Datum: outer face of the hull side, z outward.

- Job: carry the axle of one driven wheel on the outside of a tracked robot's hull.
- Hull side: 12.7 mm plate with a 70 mm bore and four 9 mm holes on a 100 mm circle. The gearmotor behind it has M8 threads in line with them.
- The motor's pilot, 61.92 mm across, stands in the bore up to z = -6. It steps up to 69.8 mm at z = -10.2. The housing is to be centred on it.
- Two taper roller bearings, 62 mm outside and 18 wide, at z = 4 to 22 and 72 to 90. The axle squeezes them toward each other.
- Shaft seal 62 × 9 mm at z = 91 to 100. The turning hub starts at z = 103.
- Load: 5 kN across the axle at z = 95, bumps included.
- Mud, water and grit.
- 60 a year.

The housing has to hold two bearings and a seal in line with the motor, so it is a round part, turned from thick-walled mild steel tube.

Both ends are bored to 61.97 mm, which grips the 62 mm bearing cups. Between them a land of 57 mm leaves shoulders 2.5 mm high. The cups push toward each other, so these shoulders take their thrust.

The inner end is a 69.7 mm spigot. It passes the hull's bore freely and slips 4 mm over the motor's pilot, which does the centring. A flange of 124 × 12 mm takes the four M8 screws.

The body is 80 mm across, which leaves 9 mm of wall round the cups. Bending is small: 5 kN on 83 mm at the flange gives 415 N m, or 13 MPa. The snout ends at z = 100, 3 mm short of the hub. Paint protects the outside. Screwed on dry, the flange would let water creep under it and pass the spigot and the pilot to the inner bearing. So its whole inner face is bedded in sealant, and the spigot is kept clean of it. The four screws get sealant under their heads too, since their 9 mm holes lead through the hull side to the motor's face, and from there to the same bore. Whenever the housing comes off, the faces are cleaned and bedded afresh.

The part in FreeCAD (millimetres):

```python
"""Axle housing. z runs outward from the hull's middle: the outer face of the hull side, the brief's datum, is at z = 205.
The flange is bedded in sealant there, and so are the heads of its screws."""

import math
import FreeCAD as App
import Part
from FreeCAD import Vector

Z = Vector(0, 0, 1)
sin = lambda angle: math.sin(math.radians(angle))
cos = lambda angle: math.cos(math.radians(angle))
clearance = {3: 3.4, 4: 4.5, 5: 5.5, 6: 6.6, 8: 9, 10: 11, 12: 13.5, 14: 15.5}
bore_grip = 0.03


def ring(d, count, z=0, start=0, centre=(0, 0)):
    """Points on a bolt circle."""
    return [Vector(centre[0] + d / 2 * cos(start + 360 * k / count), centre[1] + d / 2 * sin(start + 360 * k / count), z) for k in range(count)]


hull_half = 205
housing_flange, inner_bearing, outer_bearing, snout_end = 217, 209, 277, 305
housing_bolts = ring(100, 4, housing_flange, 45)
hull_bore = 70
housing_end = 195
cup_seat = 62 - bore_grip
axle_housing_profile = [(cup_seat, housing_end, 0.5), (hull_bore - 0.3, housing_end, 0.5), (hull_bore - 0.3, hull_half), (124, hull_half, 1), (124, housing_flange, 1), (80, housing_flange), (80, snout_end, 1),
                        (cup_seat, snout_end, 1), (cup_seat, outer_bearing), (57, outer_bearing), (57, inner_bearing + 18), (cup_seat, inner_bearing + 18)]


def holes(points, way, d, depth):
    """Drills that go in at points on a face that looks along way."""
    return [Part.makeCylinder(d / 2, depth, p, way * -1) for p in points]


def chamfered(profile):
    """The corners, in the XZ plane, of a turned profile that is given as (diameter, z, chamfer)."""
    corners, points = [Vector(p[0] / 2, 0, p[1]) for p in profile], []
    for k, (p, corner) in enumerate(zip(profile, corners)):
        points += [corner + (corners[i % len(corners)] - corner).normalize() * p[2] for i in (k - 1, k + 1)] if len(p) > 2 else [corner]
    return points


def half_section(profile):
    points = chamfered(profile)
    return Part.Face(Part.makePolygon(points + points[:1]))


housing = half_section(axle_housing_profile).revolve(Vector(0, 0, 0), Z, 360)
housing = housing.cut(holes(housing_bolts, Z, clearance[8], housing_flange - hull_half))

result = housing
Part.show(result)
```
